- Wheel of a compound gear in a servo. It takes 0.24 N m at stall, both ways, at up to 1,475 rpm, and hands it to a hardened pinion on the same axis.
- Datum: lower face of the wheel's teeth, z = 0.
- Driven by: 12 teeth, module 0.3, 20 degrees, shift +0.3, at 9.0 mm centres, from z = -0.55 to 1.65.
- Own pinion: 13 teeth, module 0.3, shift +0.5. Its end, with tips cut to 4.3 mm, reaches from z = 3.8 to 6.0.
- Fixed hood on the axis: 7.2 mm wide up to z = 1.5, then 4.6 mm wide up to z = 3.6.
- Next gear, at 9.0 mm centres: a 6.24 mm pinion from z = 1.7, and a 14.4 mm wheel from z = 6.7.
- Greased; 20,000 a year.

The hood stands exactly where a flat wheel would have its middle, so this wheel becomes a bell. Its teeth sit low, round the hood, and its web sits above.

From 9.0 mm centres come 48 teeth. The face is 1.4 mm, which stays 0.3 mm below the neighbouring pinion. Above it the hub narrows to 10.4 mm and passes that pinion with 0.68 mm to spare. The hollow is 7.8 mm wide and 4 mm deep, so the hood has about 0.3 mm all round and the hub keeps a 1.3 mm wall.

The remaining 2 mm of web has a toothed hole. It grips the pinion's own teeth, by 0.015 mm over the tips, so torque doesn't rely on friction alone.

42CrMo4 is turned, broached and hobbed, then hardened and tempered. That gives a tough hole that can take the press fit of a harder pinion.

The part in FreeCAD (millimetres):

```python
"""Second wheel."""

import math
import FreeCAD as App
import Part
from FreeCAD import Vector


class Teeth:
    """A spur gear of 20 degrees."""

    def __init__(self, module, count, shift, backlash):
        self.module = module
        self.count = count
        self.shift = shift
        self.backlash = backlash  # taken off each tooth

    @property
    def tip_d(self):
        return self.module * (self.count + 2 + 2 * self.shift)

    @property
    def root_d(self):
        return self.module * (self.count - 2.5 + 2 * self.shift)


PRESSURE_ANGLE = 20
BACKLASH = 0.01
FAST_BACKLASH = 0.04
SECOND_WHEEL = Teeth(0.3, 48, -0.3, FAST_BACKLASH)
SECOND_PINION = Teeth(0.3, 13, 0.5, BACKLASH)
STUB_DEPTH, STUB_CLEAR = 0.8, 0.65  # pinion tips cut back and hole tips relieved, in modules
STUB_GRIP, FLANK_GRIP = 0.015, 0.005  # of a hard pinion in the tough hole of its wheel: over the tips, and on each tooth
SECOND_FACE = 1.4
HUB_D, HUB_H, HOLLOW_D, HOLLOW_H = 10.4, 6.0, 7.8, 4.0  # stepped second wheel


def polar(radius, angle):
    return Vector(radius * math.cos(angle), radius * math.sin(angle), 0)


def flank(teeth, r_from, r_to, thinned):
    """Radius and half tooth angle along an involute flank."""
    alpha = math.radians(PRESSURE_ANGLE)
    base_r = teeth.module * teeth.count / 2 * math.cos(alpha)
    at_base = (math.pi / 2 + 2 * teeth.shift * math.tan(alpha) - thinned / teeth.module) / teeth.count + math.tan(alpha) - alpha
    r_from = max(r_from, base_r)
    radii = [r_from + (r_to - r_from) * share for share in (0, 0.25, 0.6, 1)]
    rolls = [math.acos(min(base_r / r, 1)) for r in radii]
    return [(r, at_base - math.tan(roll) + roll) for r, roll in zip(radii, rolls)]


def spline(points):
    curve = Part.BSplineCurve()
    curve.interpolate(points)
    return curve.toShape()


def gear_outline(teeth):
    """Involute teeth, the first on +x."""
    root_r, pitch = teeth.root_d / 2, 2 * math.pi / teeth.count
    points = flank(teeth, root_r, teeth.tip_d / 2, teeth.backlash)
    (foot_r, foot), (tip_r, tip) = points[0], points[-1]
    edges = []
    for middle in (k * pitch for k in range(teeth.count)):
        if foot_r > root_r:
            edges.append(Part.makeLine(polar(root_r, middle - foot), polar(foot_r, middle - foot)))
        edges.append(spline([polar(r, middle - half) for r, half in points]))
        edges.append(Part.Arc(polar(tip_r, middle - tip), polar(tip_r, middle), polar(tip_r, middle + tip)).toShape())
        edges.append(spline([polar(r, middle + half) for r, half in points[::-1]]))
        if foot_r > root_r:
            edges.append(Part.makeLine(polar(foot_r, middle + foot), polar(root_r, middle + foot)))
        edges.append(Part.Arc(polar(root_r, middle + foot), polar(root_r, middle + pitch / 2), polar(root_r, middle + pitch - foot)).toShape())
    return Part.Face(Part.Wire(edges))


def stub_d(pinion):
    """Where a pinion enters its wheel, its tips are cut back to leave a shoulder."""
    return round(pinion.tip_d - 2 * STUB_DEPTH * pinion.module, 1)


def stub_hole_d(pinion):
    return round(pinion.root_d + 2 * STUB_CLEAR * pinion.module, 1)


def stub_hole(pinion):
    """Corners of the toothed hole that grips a pinion's stub."""
    points = flank(pinion, stub_hole_d(pinion) / 2, (stub_d(pinion) - STUB_GRIP) / 2, pinion.backlash + FLANK_GRIP)
    tooth = [(r, -half) for r, half in points] + points[::-1]
    return [polar(r, 2 * math.pi * k / pinion.count + half) for k in range(pinion.count) for r, half in tooth]


wheel = gear_outline(SECOND_WHEEL).extrude(Vector(0, 0, SECOND_FACE))
wheel = wheel.fuse(Part.makeCylinder(HUB_D / 2, HUB_H)).removeSplitter()
wheel = wheel.cut(Part.makeCylinder(HOLLOW_D / 2, HOLLOW_H))
corners = stub_hole(SECOND_PINION)
hole = Part.Face(Part.makePolygon(corners + corners[:1])).extrude(Vector(0, 0, HUB_H))
wheel = wheel.cut(hole)

result = wheel
Part.show(result)
```
